- Job: stiffens the long front cover of a robot's moving lift stage. Two stiffeners run along the cover, one near each side, with their middles 226 mm from the cover's.
- Cover: stainless sheet, 1.52 mm thick, 514 mm wide and 3400 mm long, with 18 mm flanges along its sides. It is screwed to the stage only at its two ends.
- Datum: the cover's rear face.
- A steel yoke runs up and down behind the cover, between 1026 and 3136 mm from its lower end, with its front 26 mm from the datum, so nothing can hold the cover on that stretch.
- On one side the lift drive comes within 13 mm of the datum. It reaches to 185 mm from the cover's middle, and the stiffener must pass outside it.
- The stage's end plates take the first 19 mm at each end.
- Load: a 50 N push by hand in the middle must not bring the cover to the yoke.
- Clean room. 60 a year.

Without help the cover fails: under 50 N its flanged sheet bends by about 31 mm over 3.4 m, and its flanges are only 8 mm from the yoke. The stiffener has to be shallow, so the stiffness must come from a closed section joined to the sheet.

Rectangular stainless tube of 50.8 x 19.05 x 1.5 mm lies flat on the cover and leaves 7 mm to the yoke. Welded to the sheet in stitches, two tubes raise the section's stiffness about ninefold, and the same push bends it by 3.6 mm. A heavy lean of 100 N would just use up the gap, which I accept on a cover inside a fenced cell.

The tube is sawn to 3358 mm, 2 mm clear of the end plate at each end. It is the same steel as the cover, so it welds without a rust line and needs no paint.

CAD program (FreeCAD, mm):

```python
"""Front tube. The origin is its middle; the cover's rear face lies at z = -9.525."""

import FreeCAD as App
import Part
from FreeCAD import Vector

HEAVY = 19.05
SEAM = 2
STAGE_HEIGHT = 3400
FRONT_TUBE = (50.8, 19.05, 1.5)


def rounded_bar(length, w, h, radius):
    """A bar along x, about its middle, with its long edges rounded."""
    bar = Part.makeBox(length, w, h, Vector(-length / 2, -w / 2, -h / 2))
    long_edges = [e for e in bar.Edges if e.BoundBox.XLength > length / 2]
    return bar.makeFillet(radius, long_edges)


def tube(size, length):
    """A rectangular tube along x, about its middle."""
    w, h, wall = size
    outer = rounded_bar(length, w, h, 1.5 * wall)
    inner = rounded_bar(length, w - 2 * wall, h - 2 * wall, wall / 2)
    return outer.cut(inner)


stiffener = tube(FRONT_TUBE, STAGE_HEIGHT - 2 * (HEAVY + SEAM))

result = stiffener
Part.show(result)
```
